Design the fixed axle of a towed roller. From its middle as datum, the drum's two plastic bushes are centred 446.25 mm out on each side, with bores of 20.3 mm, and want 0.3 mm of play. Between them the axle passes through a tube of 24 mm bore. Each end enters a socket of 20.5 mm bore whose flat floor lies 532.5 mm from the middle. An M14 bolt clamps that floor to the axle and reaches 21.5 mm into it. The frame pulls on each socket 522.5 mm from the middle, with 625 N in a jerk and about 190 N in normal work. The axle must not rub the tube in normal work. It runs unlubricated in the damp. Quantity: 2,000 a year.

The bushes ask for a smooth 20 mm journal, and bright S235 bar to h9 already is one. It is sawn to 1,065 mm, so its end faces meet both socket floors, and nothing needs turning. Zinc plating protects it where paint would spoil the fit.

The jerk bends it by 625 × 76.25 = 47.7 Nm. With a section modulus of 785 mm³ that is 61 MPa, so mild steel is enough. In normal work it bows about 0.9 mm inside 2 mm of room. A full jerk would bow it 2.9 mm, so it touches the tube briefly.

Each end is drilled 12 mm to a depth of 36 mm and tapped M14 for 29 mm. That leaves 7.5 mm of thread beyond the bolt's tip, so the bolt clamps the socket before it can bottom.

The part in CadQuery (millimetres):

```python
"""Axle."""

import cadquery as cq

AXLE_TUBE_L = 910
AXLE_D = 20  # bright bar h9
BUSH_FLANGE_T = 2.5
END_PLAY = 1  # between each flange and its sleeve
SLEEVE_L = 80
SLEEVE_FLOOR = 6
SLEEVE_X = AXLE_TUBE_L / 2 + BUSH_FLANGE_T + END_PLAY  # inner end
SLEEVE_END = SLEEVE_X + SLEEVE_L
AXLE_END = SLEEVE_END - SLEEVE_FLOOR
AXLE_TAP_DRILL, AXLE_THREAD_L, AXLE_HOLE_L = 12, 29, 36
M14_D = 14  # axle ends, 60 Nm; a nylon patch on the thread locks them

axle = (
    cq.Workplane("XY")
    .circle(AXLE_D / 2)
    .extrude(AXLE_END)
    .faces(">Z")
    .workplane()
    .cboreHole(AXLE_TAP_DRILL, M14_D, AXLE_THREAD_L, AXLE_HOLE_L)
    .mirror("XY", union=True)
)

result = axle
```
